We need the floor under two parking places for dispensing heads, 300 a year. Zero is the inner bracket screw; x points outwards, y to the rear.

- Below: a bracket top from x = -8.5 to 26 and y = -28 to 6, with M4 threads at (0, 0) and (18, 0).
- Above: a plastic liner 7.5 mm thick and a 2 mm steel cover, clamped by M2 × 12 screws from below at (0, -32) and (14, -34). Two 3 mm dowels at (19.7, -55.8) and (26.6, -18.6) locate the liner.
- The places are 22 mm wide and run from 4.6 to 44.5 mm beyond (-15.6, -40.0) at -24°, and beyond (-12.1, -20.0) at +2°.
- Below, outside the bracket: a tube holder 5 mm thick, on M4 × 10 screws at (19, -50.5) and (25, -42.5).

A hand may lean on the tube holder with 25 N, as far forward as y = -78. The finished docks should go on and come off as one unit.

The plate follows the stepped outline of the two places and adds a pad at the rear for the bracket. Both bracket screws sit in that pad, countersunk from above and clear of the liner, so the whole dock comes off without being taken apart.

It is 5.5 mm aluminium, milled and nickel plated. An M4 × 10 through the 5 mm holder then has 5 mm of thread. The lean sets the bending: 25 N acting 50 mm in front of the bracket gives 1,250 N mm, and over at least 35 mm of width that is about 7 MPa.

From below, 3 mm counterbores take the M2 heads; the 12 mm screws then pass 2.5 mm of plate and the liner and end flush in the cover. The dowel holes are 2.98 mm, a press fit, and lie near the outer ends of the places, about 38 mm apart, to hold the liner's angle. Inside corners are 2.2 mm, as a cutter leaves them.

CAD program (CadQuery, mm):

```python
"""Right dock plate.

The inner bracket screw, the brief's zero, stands here at x = 94, y = 7; the axes point the same ways, and z = 0 is the underside.
"""

import math
import cadquery as cq

SHAFTS = [(-15, 42), (15, 42)]
LINK = 63
HAND_AT = (57, -8)
CHIP_X = 8.5
CHIP_L = 24
CHIP_PLAY = 0.1
PLUNGER_X = CHIP_X + CHIP_L + 2 * CHIP_PLAY
PLUNGER_L = 9
PALLET_L = PLUNGER_X + PLUNGER_L
RIGHT_DOCKS = [(315, 336), (309, 362)]
DOCK_T = 5.5
LINER_SCREW_Z = 3
DOCK_MOUTH = 4.6
DOCK_END = 44.5
DOCK_W = 22
DOWEL_SEAT = 2.98
BRACKET_X = (85.5, 107)
BRACKET_Y = (-21, 13)
OVERHANG_X = 120
PAD_SCREWS = [(94, 7), (112, 7)]
CLEAR = {2: 2.4, 2.5: 2.9, 3: 3.4, 4: 4.5}


def polar(p, r, angle):
    return p[0] + r * math.cos(math.radians(angle)), p[1] + r * math.sin(math.radians(angle))


def spot(place, x, y):
    return (place * cq.Location((x, y, 0))).toTuple()[0][:2]


def hand_frame(link, forearm):
    return (
        cq.Location((*polar(SHAFTS[0], LINK, link), 0))
        * cq.Location((0, 0, 0), (0, 0, 1), forearm)
        * cq.Location((*HAND_AT, 0))
    )


def meet(a, b, x):
    """Point where the lines across two docks, at the same x in each, cross."""
    (px, py), (qx, qy) = spot(a, x, 0), spot(b, x, 0)
    (ax, ay), (bx, by) = spot(a, x, 1), spot(b, x, 1)
    ux, uy, vx, vy = ax - px, ay - py, bx - qx, by - qy
    return spot(a, x, ((qx - px) * vy - (qy - py) * vx) / (ux * vy - uy * vx))


def round_corners(body, points, radius):
    """Rounds the upright edges at plan points."""
    for p in points:
        body = body.edges(cq.selectors.NearestToPointSelector((*p, DOCK_T / 2))).fillet(radius)
    return body


DOCKS = [hand_frame(*d) for d in RIGHT_DOCKS]
LINER_DOWELS = [spot(dock, PALLET_L - 3, 0) for dock in DOCKS]
LINER_SCREWS = [(94, -25), (108, -27)]
WING_SCREWS = [(113, -43.5), (119, -35.5)]

# The docks as one stepped outline; the pad lies on the bracket.
a, b = DOCKS
w = DOCK_W / 2
mouths = [spot(b, DOCK_MOUTH, w), meet(a, b, DOCK_MOUTH), spot(a, DOCK_MOUTH, -w)]
noses = [spot(a, DOCK_END, -w), meet(a, b, DOCK_END), spot(b, DOCK_END, w)]
rear = (BRACKET_X[0], BRACKET_Y[1])

plate = cq.Workplane("XY").polyline(mouths + noses).close().extrude(DOCK_T)
plate = round_corners(plate, noses, 8)
pad = (
    cq.Workplane("XY")
    .polyline([rear, mouths[0], (OVERHANG_X, -10), (OVERHANG_X, rear[1])])
    .close()
    .extrude(DOCK_T)
)
plate = plate.union(pad)

# Inside corners, rounded as a cutter leaves them
plate = round_corners(plate, [mouths[1], (OVERHANG_X, -1)], 2.2)

plate = (
    plate.copyWorkplane(cq.Workplane("XY", origin=(0, 0, DOCK_T)))
    # Seats of the M4 countersunk screws
    .pushPoints(PAD_SCREWS)
    .cskHole(CLEAR[4], 9, 90)
    .pushPoints(LINER_SCREWS)
    .hole(CLEAR[2])
    .pushPoints(WING_SCREWS)
    .hole(4)
    .pushPoints(LINER_DOWELS)
    .hole(DOWEL_SEAT)
    # Liner screw heads, sunk from below
    .copyWorkplane(cq.Workplane("XY"))
    .pushPoints(LINER_SCREWS)
    .circle(2.2)
    .cutBlind(LINER_SCREW_Z)
)

result = plate
```
